Two posts carry the handle of a sewing box, one on each long side. Heights are from the post's foot; the datum face is the one against the box.

- Foot: on a rail 13 mm thick there, flush with the datum face. Two 6 mm dowels stand up 11 mm apart, in the middle of that thickness, and enter 11 to 12 mm.
- Box: flat against the datum face up to 49 mm. Two 3 mm wood screws come through it at 14 and 29 mm, 8 mm proud.
- Handle bar: 22 mm high, 16 mm wide, its end centred at 241 mm. Two 6 mm dowels, one 5.5 mm above and one below centre, reach up to 10 mm into the post.
- Trays slide past from 49 mm up, in line with the datum face. They can lean toward the post by 3 mm, or about 6 mm above 104 mm. The highest reaches 204 mm.

Each post takes 100 N upward; the bar is 200 mm long. Make 6,000 a year.

The trays must pass without rubbing, yet the post has to touch the box below them and the bar above. So it is a beech strip, 25 x 13 mm and 265 mm long, with its inner face hollowed on the router. The hollow is 6 mm deep from 58 to 206 mm, and already 5.2 mm at 49 mm, where the trays begin. It runs out just under the bar. A top tray at its full lean may still brush it.

The thinnest section is 25 x 7 mm. With the bar's ends taken as clamped, 200 x 200/8 = 5 N·m over 204 mm³ is 25 MPa, about a quarter of beech's bending strength.

The bar's two bores are 10 mm deep and leave 3 mm of wood outside. The foot has two bores 12 mm deep, with 3.4 mm of wood either side. Pilots of 2.1 mm, 9 mm deep, take the screws. The top is chamfered 2.5 mm, where hands meet it.

The part in CadQuery (millimetres):

```python
"""Upright. The face that lies on the base is y = 0, the foot z = 0."""

import cadquery as cq

box_z = 295
wall_t = 8
leg_t = 16
frame_r = 2
rail_lap = 14
rail_ledge = 3
handle_z = 574
upright_w, upright_t, upright_chamfer = 25, leg_t - rail_ledge, 2.5
upright_z = box_z + rail_lap
upright_l = handle_z - upright_z
scoop, scoop_r, scoop_from, scoop_to = 6, 50, 58, 206  # the inner face is hollowed, so that a skewed tray still passes
bar_z = 550
short_screw_l = 16
pilot_3 = 2.1
pilot_extra = 1
pilot_depth = short_screw_l - wall_t + pilot_extra
upright_screws = [(0, 28), (0, 43)]  # from inside the base, high enough for a screwdriver
dowel_pitch = 11
dowel_hole = 6.1
dowel_in_upright = 10
dowel_in_foot = 12
dowel_offsets = (-dowel_pitch / 2, dowel_pitch / 2)

blank = cq.Workplane("XY", origin=(0, -upright_t, 0)).box(
    upright_w, upright_t, upright_l, centered=(True, False, False)
)
part = blank.edges("|Z").fillet(frame_r).intersect(blank.faces(">Z").edges().chamfer(upright_chamfer))

part = part.cut(
    cq.Workplane("YZ")
    .center(scoop_r - scoop, (scoop_from + scoop_to) / 2)
    .slot2D(scoop_to - scoop_from + 2 * scoop_r, 2 * scoop_r, 90)
    .extrude(upright_w / 2, both=True)
)

part = part.cut(
    cq.Workplane("XZ")
    .pushPoints([(x, z - rail_lap) for x, z in upright_screws])
    .circle(pilot_3 / 2)
    .extrude(pilot_depth)
)
part = part.cut(
    cq.Workplane("XZ")
    .pushPoints([(0, bar_z - upright_z + z) for z in dowel_offsets])
    .circle(dowel_hole / 2)
    .extrude(dowel_in_upright)
)
part = part.cut(
    cq.Workplane("XY")
    .pushPoints([(x, -upright_t / 2) for x in dowel_offsets])
    .circle(dowel_hole / 2)
    .extrude(dowel_in_foot)
)

result = part
```
